A child in a walking frame leans a forearm on a padded rest and holds an upright grip in front of it. This part joins pad, grip and height-adjusting post.

Datum is the pad's centre, x forward. The pad is 286 mm long and 126 mm wide, with M5 nuts in its base at x −108 and 82, y ±35. The post, a 25 mm square steel tube, is welded underneath at x 122.5, 4.5 mm to one side; left and right rests are mirrored. The grip is a 25 mm round steel tube, welded on top at x 167. At the lowest setting the underside lies on a flat housing. The post slides through a 27 mm square opening in the housing's top, with 0.5 mm free behind it, and a 7 mm pin locks it in 7.2 mm holes. Raised, the post alone carries the rest, with up to 250 N at the pad's rear end. 400 a year.

Raised, the plate is a cantilever. From the pad's rear end to the post's near face is 253 mm, so 250 N makes 63 N m. Across 118 × 5 mm that is about 130 MPa, and more beside the 25 mm post where the load gathers. S355 leaves room for that. The plate gives about 5 mm at the elbow under full load.

It is laser cut from 5 mm sheet and stays 6 mm inside the pad's ends and 4 mm inside its sides, so no steel edge meets the arm. A round-ended tongue 46 mm wide runs forward past the pad to carry the grip. A 6 mm hole under the grip tube vents it.

The four pad screws are countersunk from below, because a raised head would hold the plate off the housing at the lowest setting. An ordinary weld round the post would do the same: a 3 mm fillet lands on the opening's edge and holds the plate up about 2.5 mm, so the locking pin misses its hole. The post's designer is therefore asked for a bevel of 2 mm at 45 degrees round the post's top end, through its whole wall, with the length unchanged; the weld fills the bevel and is dressed flush with the post's faces. It then carries the 63 N m at about 50 MPa. The program draws only the plate, whose underside stays flat to suit. The outline is symmetrical, so one part serves both sides.

CAD program (build123d, mm):

```python
"""Rest plate. The post's weld underneath is dressed flush with the post, so that the plate can lie on the housing."""

from build123d import *

Z = Vector(0, 0, 1)
CLEAR = {3: 3.4, 4: 4.5, 5: 5.5, 6: 6.6, 8: 9, 10: 10.5}  # clearance holes, ISO 273
REST_X = (-75, 211)
REST_W = 126
REST_T = 5
GRIP_X = 235
REST_SCREWS = [(x, y) for x in (-40, 150) for y in (-35, 35)]


def holes(spots, d):
    """Holes in the sketch that is being drawn."""
    with Locations(*spots):
        Circle(d / 2, mode=Mode.SUBTRACT)


REST_L, REST_MID = REST_X[1] - REST_X[0], sum(REST_X) / 2
REST_NUTS = [(x - REST_MID, y) for x, y in REST_SCREWS]

with BuildPart() as part:
    with BuildSketch():
        RectangleRounded(REST_L - 12, REST_W - 8, 12)
        with Locations((GRIP_X - REST_MID - 25, 0)):
            SlotCenterToCenter(50, 46)
        holes([(GRIP_X - REST_MID, 0)], 6)  # vent
    extrude(amount=REST_T)
    with Locations(*[Plane((x, y, 0), z_dir=-Z) for x, y in REST_NUTS]):
        CounterSinkHole(CLEAR[5] / 2, 11.2 / 2, REST_T, 90)

result = part.part
```
